Two thin cables, for the brake and for the encoder, leave the top of a servo motor. I want one cover that fits both places: 40,000 a year.

Zero is the cover's mouth, on the centre line, at the metal. y runs rearward.
- Jackets are 5 and 6 mm across, with the axis 7 mm above the metal. Each has a crimped ring, 8 mm across, from y = 4.4 to 7.4.
- The wires turn down into a 6 mm hole at y = 10.
- A silicone seal, 12 mm wide, 14 mm long and 1.5 mm thick, lies underneath and needs 0.3 mm of squeeze. Its block fills the mouth for 3 mm.
- M2.5 threads at (±11, 7), 3.8 mm deep.

In the tighter place the flat is 35 mm wide up to y = 10, then 26 mm up to y = 15.5, where the metal's rounded edge begins. Height: 15 mm. Hold each cable against an 80 N pull, amid splashes and warm metal.

One cover for two cables works because both carry the same 8 mm ring. The passage is 6.2 mm wide, which lets the thicker jacket through and still stops the ring on either cable. The ring lies in a 9 mm wide bay, with a rib about 1 mm thick in front of it to take the pull.

The material is glass-filled, flame-retardant nylon, moulded upright with the whole tunnel on the core.

The front wall is 28 mm wide and 13 mm high, which leaves 1.5 mm over the bay. Behind it the cover drops to two ears, 7 mm high, so that M2.5 × 10 screws reach 3 mm into the metal and not the bottom of their threads. A 12 mm wide hood runs on to y = 13.8, covers the wires' bend and presses the rear of the seal.

The ears rest on the metal, and a recess 1.2 mm deep sets the seal's squeeze. The front wall's ends are cored from below against sink marks; the ears stay solid round their screws and may sink a little. The mouth's sides lean 3°, where the mould's halves shut on each other.

The model, in FreeCAD:

```python
"""Lead outlet."""

import math
import FreeCAD as App
import Part
from FreeCAD import Vector

M25_CLEAR = 2.8
OUTLET_W, OUTLET_L, OUTLET_H, OUTLET_EAR, OUTLET_FRONT = 28, 10, 13, 7, 4
OUTLET_AXIS, OUTLET_SCREW_X, OUTLET_SCREW_Y = 7, 11, 7
HOOD_L, HOOD_R = 14, 4.5  # the hood runs on behind the ears
TUNNEL_W, OUTLET_WALL, MOULD_DRAFT = 9, 1.5, 1
SHUT_OFF = 3  # the sides of an outlet's openings lean so far, since the mould's halves shut on each other there
GASKET_W = 12
GASKET_T = 1.5
GASKET_SQUEEZE = 0.3
GRIP_L = 3
CRIMP_L = 3
RIB_T, RIB_PLAY = 1.4, 0.2
CRIMP_Y = GRIP_L + RIB_T
JACKET_END = CRIMP_Y + CRIMP_L
ENCODER_D = 6


def slope(degrees):
    return math.tan(math.radians(degrees))


def polar(r, degrees):
    return (r * math.cos(math.radians(degrees)), r * math.sin(math.radians(degrees)))


def drafted_box(width, start, end, z, amount, taper):
    """A box from start to end along y, sized at z, that narrows by the taper over the amount up or down."""
    inset = abs(amount) * slope(taper)
    near = (z, width / 2, start, end)
    far = (z + amount, width / 2 - inset, start + inset, end - inset)
    (z1, x1, start1, end1), (z2, x2, start2, end2) = sorted((near, far))
    # a wedge narrows along y, so it is stood up afterwards
    wedge = Part.makeWedge(-x1, z1, -end1, -end2, -x2, x1, z2, -start1, -start2, x2)
    return wedge.rotated(Vector(0, 0, 0), Vector(1, 0, 0), 90)


def rounded_rectangle(x1, y1, x2, y2, r, z):
    up = Vector(0, 0, 1)
    return Part.Wire([
        Part.makeLine(Vector(x1 + r, y1, z), Vector(x2 - r, y1, z)),
        Part.makeCircle(r, Vector(x2 - r, y1 + r, z), up, 270, 360),
        Part.makeLine(Vector(x2, y1 + r, z), Vector(x2, y2 - r, z)),
        Part.makeCircle(r, Vector(x2 - r, y2 - r, z), up, 0, 90),
        Part.makeLine(Vector(x2 - r, y2, z), Vector(x1 + r, y2, z)),
        Part.makeCircle(r, Vector(x1 + r, y2 - r, z), up, 90, 180),
        Part.makeLine(Vector(x1, y2 - r, z), Vector(x1, y1 + r, z)),
        Part.makeCircle(r, Vector(x1 + r, y1 + r, z), up, 180, 270),
    ])


def rounded_block(x, y, width, length, r, z, amount, taper=MOULD_DRAFT):
    """A drafted block with round corners, centred on x, with its front at y."""
    inset = abs(amount) * slope(taper)
    x1, x2, y2 = x - width / 2, x + width / 2, y + length
    near = rounded_rectangle(x1, y, x2, y2, r, z)
    far = rounded_rectangle(x1 + inset, y + inset, x2 - inset, y2 - inset, r - inset, z + amount)
    return Part.makeLoft([near, far], True, True)


def arch(width, axis, y, lean=MOULD_DRAFT):
    """An arch that stands on z = 0 at y, with leaning legs that run into a round top about the cable's axis."""
    x, rise = polar(width / 2, lean)
    spring = axis + rise
    foot = x + spring * slope(lean)
    left, right = Vector(-x, y, spring), Vector(x, y, spring)
    legs = Part.makePolygon([right, Vector(foot, y, 0), Vector(-foot, y, 0), left])
    top = Part.Arc(left, Vector(0, y, axis + width / 2), right).toShape()
    return Part.Face(Part.Wire(legs.Edges + [top]))


def bay(width, axis, start, end, lean=MOULD_DRAFT):
    """A length of arched room under an outlet, with drafted ends."""
    room = arch(width, axis, start, lean).extrude(Vector(0, end - start, 0))
    return room.common(drafted_box(2 * width, start, end, 0, OUTLET_H, MOULD_DRAFT))


def outlet_tunnel(length, axis, cable, gasket):
    """The room under an outlet, open below and in front: a bay for the seal and one for the crimp ring, with ribs between that only the jacket passes."""
    bays = [
        bay(cable + RIB_PLAY, axis, -1, length - OUTLET_WALL),
        bay(TUNNEL_W, axis, -1, GRIP_L + RIB_PLAY, SHUT_OFF),
        bay(TUNNEL_W, axis, CRIMP_Y - RIB_PLAY, JACKET_END + RIB_PLAY),
    ]
    slot = drafted_box(gasket + 2 * RIB_PLAY, -1.5 * length, 1.5 * length, GASKET_T - GASKET_SQUEEZE, -GASKET_T, -SHUT_OFF)
    return slot.multiFuse(bays).removeSplitter()


def lead_tunnel():
    return outlet_tunnel(HOOD_L, OUTLET_AXIS, ENCODER_D, GASKET_W)


hood, tunnel = TUNNEL_W + 2 * OUTLET_WALL, lead_tunnel()
screws = [(side * OUTLET_SCREW_X, OUTLET_SCREW_Y) for side in (-1, 1)]

outlet = rounded_block(0, 0, OUTLET_W, OUTLET_L, 0.8, 0, OUTLET_H)

# the ears lie lower than the front wall and the hood
for side in (-1, 1):
    outlet = outlet.cut(rounded_block(side * (hood + OUTLET_W) / 2, OUTLET_FRONT, OUTLET_W, OUTLET_W, 1.5, OUTLET_H, OUTLET_EAR - OUTLET_H))

# the hood runs on to the gasket's end
outlet = outlet.fuse(drafted_box(hood, OUTLET_FRONT, HOOD_L - RIB_PLAY, OUTLET_H, GASKET_T - GASKET_SQUEEZE - OUTLET_H, -MOULD_DRAFT)).removeSplitter()
top_edges = [e for e in outlet.Edges if abs(e.CenterOfMass.z - OUTLET_H) < 1e-4]
outlet = outlet.makeFillet(HOOD_R, [max(top_edges, key=lambda e: e.CenterOfMass.y)])

outlet = outlet.cut(tunnel)

# cored from below
for side in (-1, 1):
    outlet = outlet.cut(rounded_block(side * (OUTLET_SCREW_X - 0.5), OUTLET_WALL, 4, 2.6, 0.6, 0, OUTLET_EAR - OUTLET_WALL))

screw_r = M25_CLEAR / 2 + 0.08
for x, y in screws:
    outlet = outlet.cut(Part.makeCone(screw_r - OUTLET_EAR * slope(0.6), screw_r, OUTLET_EAR, Vector(x, y, 0)))

result = outlet.removeSplitter()
Part.show(result)
```
